The drone's two spray heads hang below its rear motors. Design the link between the motor's mount and the head's plastic stalk.

Datum is the mount's flat underside: z 0, y across the arm, x along it. There the mount has M4 threads at x 0, y ±24, and is 60 mm wide. The stalk is a channel with 35 mm between its cheeks; M4 screws pass through both cheeks at x 0, z -46 and -60. An M5 x 10 thumb screw also has to go into the inboard end face at y 0, z -11.

The head with its valve weighs about 0.5 kg and sees 3 g on landing, so count on 15 N, some 170 mm below the mount. Spray chemicals and rain reach everything. 40,000 a year.

The mating faces run parallel to x and the saw makes the two ends, so a 34 mm slice of one extruded profile does the job. 6063-T6 extrudes well in thin hollow sections, and 15 N x 0.17 m = 2.6 N m is a small load for it.

The top flange is 59 mm wide and 5 mm thick, with two clearance holes for the M4 screws. A stem 26 mm wide leaves their heads free at y ±24. Lower down the profile widens to 35 mm and fills the space between the stalk's cheeks, so the screws can pull these tight without bending them.

The lower part is hollow to save weight. Its side walls are 5 mm where the M4 threads are tapped and 3 mm in the stem. The top 12 mm of the stem stays solid, because the M5 thumb screw needs thread there. Powder coating protects it from the chemicals.

CAD program (CadQuery, mm):

```python
"""Nozzle hanger. z 0 lies 82 above the mount's flat underside, which is at MOUNT_KEEL; x points outboard."""

import cadquery as cq

WALL = 2.5  # mouldings
MOUNT_KEEL = -82
HANGER_L, STALK_HALF, HANGER_SCREWS = 34, 20, [(0, -24), (0, 24)]
STALK_BOLTS = (-128, -142)
PITCH = {3: 0.5, 4: 0.7, 5: 0.8, 6: 1, 8: 1.25, 10: 1.5}
TAP_DRILL = {3: 2.5, 4: 3.3, 5: 4.2, 6: 5, 8: 6.8, 10: 8.5}


def both_sides(half):
    return [*half, *((-y, z) for y, z in reversed(half))]


NECK_HALF = STALK_HALF - WALL
HANGER_PROFILE = both_sides([(29.5, MOUNT_KEEL), (29.5, MOUNT_KEEL - 5), (13, MOUNT_KEEL - 5), (13, -110), (NECK_HALF, -116), (NECK_HALF, -149)])
KNOB = (-HANGER_L / 2, 0, MOUNT_KEEL - 11)
HANGER_VOID = both_sides([(10, MOUNT_KEEL - 17), (10, -111), (NECK_HALF - 5, -117), (NECK_HALF - 5, -146)])

screw_holes = cq.Workplane("XY", origin=(0, 0, MOUNT_KEEL)).pushPoints(HANGER_SCREWS).circle(4.5 / 2).extrude(-6)
stalk_holes = cq.Workplane("XZ").pushPoints([(0, z) for z in STALK_BOLTS]).circle(4 / 2).extrude(NECK_HALF, both=True)
knob_bore = cq.Workplane("YZ", origin=KNOB).circle(5 / 2).extrude(12)
knob_pilot = cq.Workplane("YZ", origin=KNOB).circle(TAP_DRILL[5] / 2).extrude(12 + 2 * PITCH[5])

hanger = (
    cq.Workplane("YZ")
    .polyline(HANGER_PROFILE).close()
    .extrude(HANGER_L / 2, both=True)
    .cut(cq.Workplane("YZ").polyline(HANGER_VOID).close().extrude(HANGER_L / 2, both=True))
    .cut(screw_holes)
    .cut(stalk_holes)
    .cut(knob_bore)
    .cut(knob_pilot)
)

result = hanger
```
